Rear end of an electric cylinder; it takes the whole thrust. Datum: where the trunnion axis (y) crosses the cylinder's axis (z, forward).

Ahead, at z = 18, stands a 65 mm square barrel with a 50 mm bore and M6 threads on a 46.5 mm square. Two bearings, 12 × 32 × 10, sit from z = 32 to 52, held by a cap with a 2 mm spigot and four M4 on a 40 mm circle. Behind, at z = -18, comes a motor plate with a 44 mm pilot, 3 long, and M4 on 53 × 29 mm. Between them turns a 30 mm coupling, whose clamp screw at z = 14.5 needs a key from outside. A 22 mm lock nut sits behind the bearings.

Two trunnion pins, with shanks 16 mm thick and 13 long, are pressed in at y = ±32.5. At peak the screw pushes back with 4.07 kN, half on each pin, 17.5 mm outside the block. Ten a year.

Bearings, barrel and motor must share one axis, so the block is turned and bored from 90 mm round bar, then milled to 65 mm square. Corners of 3 mm let that square fit the bar. Aluminium 6061 is enough.

The thrust lands on a shoulder between 26 and 32 mm diameter: 4,070 N on 273 mm² is 15 MPa. The bearings' seat is in a nose that reaches into the barrel to z = 53.5. The cap's spigot meets the bearings first and leaves 0.5 mm under its flange, so its screws always clamp the rings.

The coupling room is 36 mm wide, which leaves 14.5 mm of wall for each pin. Each shank bears over 11.5 mm of its length. With 2.03 kN acting 24 mm from the middle of that, the pressure at the seat's edge is about 150 MPa, below the yield of about 240. Both seats are reamed in one pass, so the trunnions line up.

A 5 mm side hole passes the key for the coupling's screw.

The part in FreeCAD (millimetres):

```python
"""Rear block."""

import math
import FreeCAD as App
import Part
from FreeCAD import Vector

LEAD_IN = 0.5
PITCH = {3: 0.5, 4: 0.7, 5: 0.8, 6: 1, 8: 1.25, 10: 1.5}
CORE = {3: 2.5, 4: 3.3, 5: 4.2, 6: 5, 8: 6.8, 10: 8.5}
CLEARANCE = {3: 3.4, 4: 4.5, 5: 5.5, 6: 6.6, 8: 9, 10: 11}
COUNTERBORE = {4: 8, 5: 9.5, 6: 11, 8: 14, 10: 17.5}
DRILL_POINT = 140
MOTOR_SHAFT_L = 30
BARREL = 65
BARREL_BORE = 50
BARREL_PITCH = 46.5
BARREL_PLAY = 0.15
REAR_BLOCK_L, REAR_BLOCK_R, REAR_SPIGOT_L = 36, 3, 35.5
COUPLING_ROOM_D, MOTOR_PLATE_PILOT_D, MOTOR_PLATE_PILOT_H = 36, 44, 3
MOTOR_PLATE_T = 16
MOTOR_PLATE_PITCH = (53, 29)
KEY_PORT_D = 5  # passes the key for the coupling's screw, and lets the barrel breathe
THRUST_D = 32
THRUST_Z = 32
THRUST_SHOULDER_D = 26
BEARING_CAP_PCD = 40
THRUST_SHOULDER_T = 5  # a spacer ring as thick sets the lock nut out in the coupling's room, where its socket fits
HUB_L = 11
JAW_L = 13
COUPLING_SCREW_R = 11
TRUNNION_SHANK_D = 16
UP, DOWN = (0, 0, 1), (0, 0, -1)
MINUS_X = (-1, 0, 0)
BARREL_Z = REAR_BLOCK_L / 2
LOCK_NUT_Z = THRUST_Z - THRUST_SHOULDER_T
MOTOR_PLATE_Z = -BARREL_Z - MOTOR_PLATE_T
MOTOR_HUB_Z = MOTOR_PLATE_Z + MOTOR_SHAFT_L - HUB_L
SCREW_HUB_Z = MOTOR_HUB_Z + 2 * HUB_L + JAW_L


class Holes:
    """A pattern of like holes: their mouths, and the way out of the face."""

    def __init__(self, kind, d, depth, at, out=UP, through=True, head_d=0, head_depth=0):
        self.kind = kind  # drill, ream or tap
        self.d = d
        self.depth = depth
        self.at = at
        self.out = out
        self.through = through
        self.head_d = head_d  # counterbore, or countersink if it has no depth
        self.head_depth = head_depth

    @property
    def drill_d(self):
        if self.kind == "tap":
            return CORE[self.d]
        return self.d if self.kind == "drill" else round(self.d) - (0.25 if self.d > 13 else 0.2)

    @property
    def drill_depth(self):
        if self.through or self.kind == "drill":
            return self.depth
        return self.depth + (2.5 * PITCH[self.d] if self.kind == "tap" else 0.5)

    @property
    def mouth_d(self):
        """Outer diameter of the countersink or lead-in."""
        if self.head_d:
            return 0 if self.head_depth else self.head_d
        return 0 if self.kind == "drill" else self.d + 0.8


def tapped(d, depth, at, out=UP, through=False):
    return Holes("tap", d, depth, at, out, through)


def reamed(d, depth, at, out=UP, through=False):
    return Holes("ream", d, depth, at, out, through)


def clearance(screw, depth, at, out=UP, sunk=0):
    return Holes("drill", CLEARANCE[screw], depth, at, out, head_d=COUNTERBORE[screw] if sunk else 0, head_depth=sunk)


def drill(part, *patterns):
    """Cuts hole patterns into the part."""
    for holes in patterns:
        into = Vector(*holes.out) * -1
        for p in holes.at:
            mouth = Vector(*p)
            tools = [Part.makeCylinder(holes.d / 2, holes.depth, mouth, into)]
            if holes.head_depth:
                tools.append(Part.makeCylinder(holes.head_d / 2, holes.head_depth, mouth, into))
            if holes.mouth_d:
                tools.append(Part.makeCone(holes.mouth_d / 2, holes.d / 4, holes.mouth_d / 2 - holes.d / 4, mouth, into))
            if not holes.through:
                if holes.drill_depth > holes.depth:
                    tools.append(Part.makeCylinder(holes.drill_d / 2, holes.drill_depth, mouth, into))
                point_h = holes.drill_d / 2 / math.tan(math.radians(DRILL_POINT / 2))
                tools.append(Part.makeCone(holes.drill_d / 2, 0, point_h, mouth + into * holes.drill_depth, into))
            for tool in tools:
                part = part.cut(tool)
    return part


def grid(x_pitch, y_pitch, z):
    return [(i * x_pitch / 2, j * y_pitch / 2, z) for i, j in ((1, 1), (-1, 1), (-1, -1), (1, -1))]


def circle(pcd, count, z):
    angles = [2 * math.pi * k / count for k in range(count)]
    return [(pcd / 2 * math.cos(a), pcd / 2 * math.sin(a), z) for a in angles]


def turn(profile):
    """Revolves a section of (diameter, z) points."""
    points = [Vector(d / 2, 0, z) for d, z in profile]
    section = Part.Face(Part.makePolygon(points + points[:1]))
    return section.revolve(Vector(0, 0, 0), Vector(0, 0, 1), 360)


def square(side, corner, z, height):
    bar = Part.makeBox(side, side, height, Vector(-side / 2, -side / 2, z))
    return bar.makeFillet(corner, [e for e in bar.Edges if e.BoundBox.ZLength > height / 2])


SIDES = (-1, 1)  # near, far
C = LEAD_IN  # chamfer in the turned sections below; it takes 2 C off a diameter


def tie_holes(z):
    return grid(BARREL_PITCH, BARREL_PITCH, z)


END_BAR_D = 90  # the square end blocks are milled from round bar
BARREL_SPIGOT_D = BARREL_BORE - BARREL_PLAY
REAR_NOSE = BARREL_Z + REAR_SPIGOT_L
REAR_BLOCK_PROFILE = [
    (MOTOR_PLATE_PILOT_D + 2 * C, -BARREL_Z), (END_BAR_D, -BARREL_Z), (END_BAR_D, BARREL_Z), (BARREL_SPIGOT_D, BARREL_Z),
    (BARREL_SPIGOT_D, REAR_NOSE - 2 * C), (BARREL_SPIGOT_D - 2 * C, REAR_NOSE), (THRUST_D + 2 * C, REAR_NOSE), (THRUST_D, REAR_NOSE - C),
    (THRUST_D, THRUST_Z), (THRUST_SHOULDER_D, THRUST_Z), (THRUST_SHOULDER_D, LOCK_NUT_Z), (COUPLING_ROOM_D, LOCK_NUT_Z),
    (COUPLING_ROOM_D, MOTOR_PLATE_PILOT_H + C - BARREL_Z), (MOTOR_PLATE_PILOT_D, MOTOR_PLATE_PILOT_H + C - BARREL_Z), (MOTOR_PLATE_PILOT_D, C - BARREL_Z),
]
REAR_BLOCK_SCREWS = clearance(6, REAR_BLOCK_L, tie_holes(-BARREL_Z), DOWN, sunk=7)
REAR_BLOCK_HOLES = [
    REAR_BLOCK_SCREWS,
    tapped(4, 11, grid(*MOTOR_PLATE_PITCH, -BARREL_Z), DOWN),
    tapped(4, 11, circle(BEARING_CAP_PCD, 4, REAR_NOSE)),
    *[reamed(TRUNNION_SHANK_D, 18, [(0, s * BARREL / 2, 0)], (0, s, 0), through=True) for s in SIDES],
    Holes("drill", KEY_PORT_D, 24, [(-BARREL / 2, COUPLING_SCREW_R, SCREW_HUB_Z - HUB_L / 2)], MINUS_X),
]

block = turn(REAR_BLOCK_PROFILE)
block = block.common(square(BARREL, REAR_BLOCK_R, -REAR_NOSE, 2 * REAR_NOSE))
block = drill(block, *REAR_BLOCK_HOLES)

result = block.removeSplitter()
Part.show(result)
```
